A cap covers each end of a linear axis's carriage, where a steel cover strip comes down onto the body. It also carries the parts that press and wipe there. Datum: the table's end face, and a level 2 mm above the body.
- Table: 120 wide, its top at height 30. The cap must stay below that.
- Seat: a step 108 wide at height 9, reaching 25 mm out, with two M5 threads 13 mm out and 46 either side of the middle. A felt 2 mm thick stands against each side of the step, up to height 19.5, and the cap must go round both: 112 in all.
- Pressing bar: 66 x 14 and 19 high, standing on the datum level 75 mm out, with two screws 22 either side of the middle.
- Wiping felt: a U, 10 wide and 10 thick, round the sides and outer end from 25 mm out. Its top must be backed at height 6.5.
- The strip passes underneath, 68 wide and up to 9.2 mm high.
- Speeds to 5 m/s, paper dust.
- 400 a year.

A hollow cover with posts and a rib would waste most of a milled block, and 400 a year pay for a simple mould. It is PA6-GF30 with 3 mm walls, 104 long and 26 high, so it ends 4 mm below the table.

Apart from the side towards the table, every opening faces up or down, so the mould needs no slides. The outside has 1° of draft, and the open edge beside the table leans 3° so that the mould halves can shut on each other there.

Two posts reach down to the step and take the M5 screws, with 3 mm of plastic under each head. Two shorter posts end at height 19 and hold the bar. A rib 1.5 mm thick runs round the inside, 5 mm from the wall, and ends at height 6.5 over the middle of the felt, which is glued to it. The posts have 0.8 mm fillets at the ceiling. A panel sunk 0.8 mm marks the strip's path on top.

CAD program (build123d, mm):

```python
"""Carriage cap."""

import math
from build123d import *

THREAD = {4: (0.7, 3.3, 4.5, 7, 8, 3), 5: (0.8, 4.2, 5.5, 8.5, 10, 4), 6: (1, 5, 6.6, 10, 11, 5), 8: (1.25, 6.8, 9, 13, 14, 6), 10: (1.5, 8.5, 11, 16, 18, 8)}
BODY_H = 138
TABLE_W = 120
PASSING = 2  # room between the carriage and the body, for the scatter of both extrusions
DECK_Z = BODY_H + PASSING
STEP_L, STEP_Z = 25, 149  # the caps stand on this step
RIM_Z = DECK_Z  # underside of the cap and the pressing bar; only the felt touches the body
CAP_L, CAP_H, CAP_WALL, CAP_R, CAP_EDGE, CAP_ROOT, CAP_DRAFT, CAP_SHUT = 105, 26, 3, 8, 4, 0.8, 1, 3
CAP_SCREW_X, CAP_SCREW_Y, CAP_WELL, CAP_GAP, CAP_PANEL = 46, 13, 9.5, 0.8, (68, 0.8)
PAD_T = 10
PAD_PRESS = 1.5
CAP_RIB_T, CAP_RIB_INSET, CAP_RIB_R = 1.5, 5, 4  # a rib along its middle backs the felt
PAD_TOP = BODY_H - PAD_PRESS + PAD_T - RIM_Z
BAR_H = 19
BAR_Y = 75
BAR_SCREW_X = 22
BAR_WELL = 7
DOWN = (0, 0, -1)
UP = (0, 0, 1)
RIGHT = (1, 0, 0)
HANGING = (Align.CENTER, Align.CENTER, Align.MAX)
SIDES = (-1, 1)


def tan(degrees):
    return math.tan(math.radians(degrees))


def both_sides(half):
    """A symmetric outline from its right half; a corner is (x, z) or (x, z, radius)."""
    return half + [(-p[0], *p[1:]) for p in reversed(half)]


def section(outline, voids=(), ports=()):
    """A sketch from an outline with rounded corners, less its chambers and round ports (x, z, diameter)."""
    with BuildSketch() as sketch:
        for corners, mode in [(outline, Mode.ADD), *((void, Mode.SUBTRACT) for void in voids)]:
            with BuildLine():
                FilletPolyline(*[p[:2] for p in corners], radius=[p[2] if len(p) > 2 else 0 for p in corners], close=True)
            make_face(mode=mode)
        for x, z, d in ports:
            with Locations((x, z)):
                Circle(d / 2, mode=Mode.SUBTRACT)
    return sketch.sketch


def half_section(contour):
    """The sketch of a round piece, from (diameter, z) corners, to revolve about z."""
    with BuildSketch(Plane.XZ) as sketch:
        with BuildLine():
            Polyline(*[(d / 2, z) for d, z in contour], close=True)
        make_face()
    return sketch.sketch


def facing(point, way):
    """A place whose -z points along way: the mouth of a hole, or the seat of a screw's head."""
    return Plane(point, z_dir=-Vector(way)).location


def holes(points, way, steps):
    """Cuts a hole of (diameter, depth) steps at each point."""
    cutter = Solid.revolve(half_section([(0, 0), *((d, -depth) for d, depth in steps), *([(0, -steps[-1][1])] if steps[-1][0] else [])]).face(), 360, Axis.Z)
    with Locations(*[facing(p, way) for p in points]):
        add(cutter, mode=Mode.SUBTRACT)


def cap_block(wall):
    """The cap's outside, or with a wall the room in it."""
    with BuildPart() as block:
        with BuildSketch():
            RectangleRounded(TABLE_W - 2 * wall, 2 * (CAP_L - wall), CAP_R - wall)
        extrude(amount=CAP_H - wall, taper=CAP_DRAFT)
        fillet(block.edges().group_by(Axis.Z)[-1], CAP_EDGE - wall)
        half, depth = CAP_PANEL[0] / 2 + wall / 2, CAP_PANEL[1]
        extrude(Plane.XZ * section(both_sides([(half - depth, CAP_H - wall - depth), (half + 1, CAP_H - wall + 1)])), CAP_L, both=True, mode=Mode.SUBTRACT)  # the sunk panel over the strip
        split(bisect_by=Plane.XZ.offset(-CAP_GAP).rotated((-CAP_SHUT, 0, 0)), keep=Keep.BOTTOM)
    return block.part


CAP_POSTS = [([(s * CAP_SCREW_X, CAP_SCREW_Y, CAP_H) for s in SIDES], CAP_WELL, THREAD[5][2], CAP_H + RIM_Z - STEP_Z),
             ([(s * BAR_SCREW_X, BAR_Y, CAP_H) for s in SIDES], BAR_WELL, 3.2, CAP_H - BAR_H)]  # places, well, hole, depth


def cap_well(well, hole, depth):
    sink = depth - CAP_WALL
    return [(well + 2 * sink * tan(CAP_DRAFT), 0), (well, sink), (hole + 0.1, sink), (hole, depth)]


def cap_room():
    """The room in the cap, less the rib along its sides and nose."""
    block, height = cap_block(CAP_WALL), CAP_H - CAP_WALL - PAD_TOP
    with BuildPart() as rib:
        for z, way, inset, mode in ((PAD_TOP + height, DOWN, 0, Mode.ADD), (PAD_TOP, UP, CAP_RIB_T, Mode.SUBTRACT)):
            with BuildSketch(Plane((0, 0, z), x_dir=RIGHT, z_dir=way)):
                RectangleRounded(TABLE_W - 2 * (CAP_WALL + CAP_RIB_INSET + inset), 2 * (CAP_L - CAP_WALL - CAP_RIB_INSET - inset), CAP_RIB_R - inset)
            extrude(amount=height, taper=CAP_DRAFT / 2, mode=mode)
        split(bisect_by=Plane.XZ.offset(-STEP_L - CAP_GAP).rotated((CAP_DRAFT, 0, 0)), keep=Keep.BOTTOM)
    with BuildPart() as room:
        add(block)
        add(rib.part, mode=Mode.SUBTRACT)
    return room.part


outside, room = cap_block(0), cap_room()
with BuildPart() as cap:
    add(outside)
    add(room, mode=Mode.SUBTRACT)
    for places, well, hole, depth in CAP_POSTS:
        with Locations(*[(x, y, z - 1) for x, y, z in places]):
            Cone(well / 2 + 1.8, well / 2 + 1.8 + depth * tan(CAP_DRAFT), depth - 1, align=HANGING)
        holes(places, DOWN, cap_well(well, hole, depth))
    ceilings = (CAP_H - CAP_WALL, CAP_H - CAP_WALL - CAP_PANEL[1])
    fillet([edge for edge in cap.edges().filter_by(GeomType.CIRCLE) if edge.is_closed and edge.radius > CAP_WELL / 2 and any(math.isclose(edge.center().Z, z) for z in ceilings)], CAP_ROOT)

result = cap.part
```
